A belt pulley is held on the end of a motor shaft by a single M12 cap screw, tightened to 35 N m in the shaft's centre thread, and this piece passes the screw's force to the pulley. From the pulley's seat on the shaft's shoulder, the shaft ends at 58 mm and the pulley's inner face lies at 59 mm, at the bottom of a recess of 44 mm diameter that is open for another 44 mm. The pulley's bore is 32 mm, and its keyway reaches 19.3 mm from the axis. The screw's head is 18 mm across and 12 mm high. The pulley reverses often under a pulsing belt, in coolant mist. There is one in each of 400 motors a year.

The screw pulls with about 35 / (0.2 × 0.012) = 14.6 kN. The washer has to carry that from under an 18 mm head out to the face round a 32 mm bore, so it bends like a plate and must be thick.

I make it 42 mm across, which leaves 1 mm all round in the recess and covers the end of the keyway. At 8 mm thick, the section across a diameter resists with 29 × 8² / 6 = 309 mm³. The moment there is about 50 N m, which gives some 160 MPa. At half the thickness it would be four times that, and C45 would yield.

The 1 mm between shaft end and pulley face makes sure that the washer clamps the pulley and never the shaft. The hole is 13 mm, and all edges are chamfered by 0.5 mm. It is turned from bar and blackened against the mist.

The part in OpenSCAD (millimetres):

```openscad
// End washer.

$fn = 96;

CLEAR_12 = 13;
LEAD_IN = 0.5;
WASHER_D = 42;
WASHER_T = 8;


module ring(outside, inside, z0, z1, edge = 0) {
    width = (outside - inside) / 2;
    height = z1 - z0;
    rotate_extrude()
        translate([inside / 2, z0])
            hull() {
                translate([edge, 0]) square([width - 2 * edge, height]);
                translate([0, edge]) square([width, height - 2 * edge]);
            }
}


ring(WASHER_D, CLEAR_12, 0, WASHER_T, LEAD_IN);
```
